The rear panel of an indoor robot has a service opening of 168 × 61 mm. It needs a removable cover that lets fan air and sound out. All positions are from the opening's centre.

- Four M3 threads in the panel at 90 mm to either side, 29.5 mm up and down
- Fan behind: 57 mm across, centred 2.5 mm below the middle, 17.5 mm behind the panel, which is 1.5 mm thick
- Two loudspeakers behind: 61 mm to either side, 12.5 mm below the middle
- Open area at least 14 cm²
- No gap wider than 5 mm, to keep fingers out
- Panel is flat up to 44 mm above the centre; controls start 68 mm below it
- Visible from behind; 200 a year

This is a flat cover with no load, so 1 mm DC01 is enough, laser-cut and powder-coated. At 192 × 71 mm it overlaps the opening by 12 mm at the sides and 5 mm above and below, and leaves 6 mm from each screw's centre to the edge.

Twenty-one upright slots, 4 × 20 mm at 8 mm pitch, form one row. Each opens 77 mm², together 16 cm². The 4 mm width keeps fingers out, and the bars between are as wide as the slots.

The row is centred 18.5 mm below the middle and spans 164 mm, so it crosses both loudspeakers and the lower part of the fan, and stays inside the opening. The fan's upper half faces closed sheet; its air has to spread through the 19 mm space between cover and fan. Flow is therefore to be measured.

CAD program (CadQuery, mm):

```python
"""Vent plate."""

import cadquery as cq

CLEAR = {3: 3.4, 4: 4.5, 5: 5.5, 6: 6.6, 8: 9}  # ISO 273, medium
VENT_W, VENT_H, VENT_Z, VENT_T = 192, 71, 252.5, 1
VENT_SLOTS, VENT_PITCH, VENT_SLOT_W, VENT_SLOT_H, VENT_SLOT_Z = 21, 8, 4, 20, 234
VENT_SCREWS = [(x, VENT_Z + z) for x in (-90, 90) for z in (-29.5, 29.5)]

vent = (
    cq.Workplane("XY")
    .box(VENT_W, VENT_H, VENT_T, centered=(True, True, False))
    .edges("|Z")
    .fillet(1.5)
    .faces(">Z")
    .workplane(origin=(0, VENT_SLOT_Z - VENT_Z, 0))
    .rarray(VENT_PITCH, VENT_PITCH, VENT_SLOTS, 1)
    .slot2D(VENT_SLOT_H, VENT_SLOT_W, 90)
    .cutThruAll()
    .faces(">Z")
    .workplane(origin=(0, 0, 0))
    .pushPoints([(x, z - VENT_Z) for x, z in VENT_SCREWS])
    .hole(CLEAR[3])
)

result = vent
```
